- Three of these hold a brake's fixed plate at a set distance from its magnet, and keep the armature between them from turning.
- Between plate and magnet lie a lined disc of 6.8 mm and an armature of 5.8 mm. The free gap left over must be 0.25 mm.
- An M5 screw runs through each one, on a 132 mm circle. The brake is 148 mm in outside diameter, and the disc between the spacers 120 mm.
- The armature slides along the spacers by the gap; its notches will be cut to suit them.
- Armature torque up to 29 N m, both ways. Each screw also carries about 460 N from the springs.
- 36,000 a year, inside a closed, dry motor.

Length is what matters here: 6.8 + 5.8 + 0.25 = 12.85 mm. An error of 0.05 mm would change the gap by a fifth, so the ends are ground to within 0.01 mm after turning.

A plain bush does the rest. Its bore is 5.5 mm, for the M5 screw to pass. At 10 mm outside it reaches in to 61 mm radius, 1 mm clear of the disc, and out to 71 mm, inside the brake's own edge. The wall is 2.25 mm.

The armature's 29 N m makes 440 N at 66 mm radius, all of it on one spacer if the notches do not share. The round flank gives the notch a smooth line to slide on. Free-cutting steel is enough for this and turns quickly. Chamfers of 0.3 mm keep burrs off the faces that set the length.

The model, in CadQuery:

```python
"""Brake spacer."""

import cadquery as cq

CLEAR = {3: 3.4, 4: 4.5, 5: 5.5, 6: 6.6, 8: 9}
AIR_GAP = 0.25
PLATE_X = 102.6
PLATE_T = 4.8
LINED_T = 6.8                                   # disc, bond lines and linings, ground as one to 0.02 after bonding
ARMATURE_T = 5.8
ARMATURE_X = PLATE_X + PLATE_T + LINED_T
YOKE_X = ARMATURE_X + ARMATURE_T + AIR_GAP
SPACER_D = 10
SPACER_L = YOKE_X - PLATE_X - PLATE_T


def bush(bore, outside, length, edge):
    return (
        cq.Workplane("XY")
        .circle(outside / 2)
        .circle(bore / 2)
        .extrude(length)
        .faces("<Z or >Z")
        .edges()
        .chamfer(edge)
    )


result = bush(CLEAR[5], SPACER_D, SPACER_L, 0.3)
```
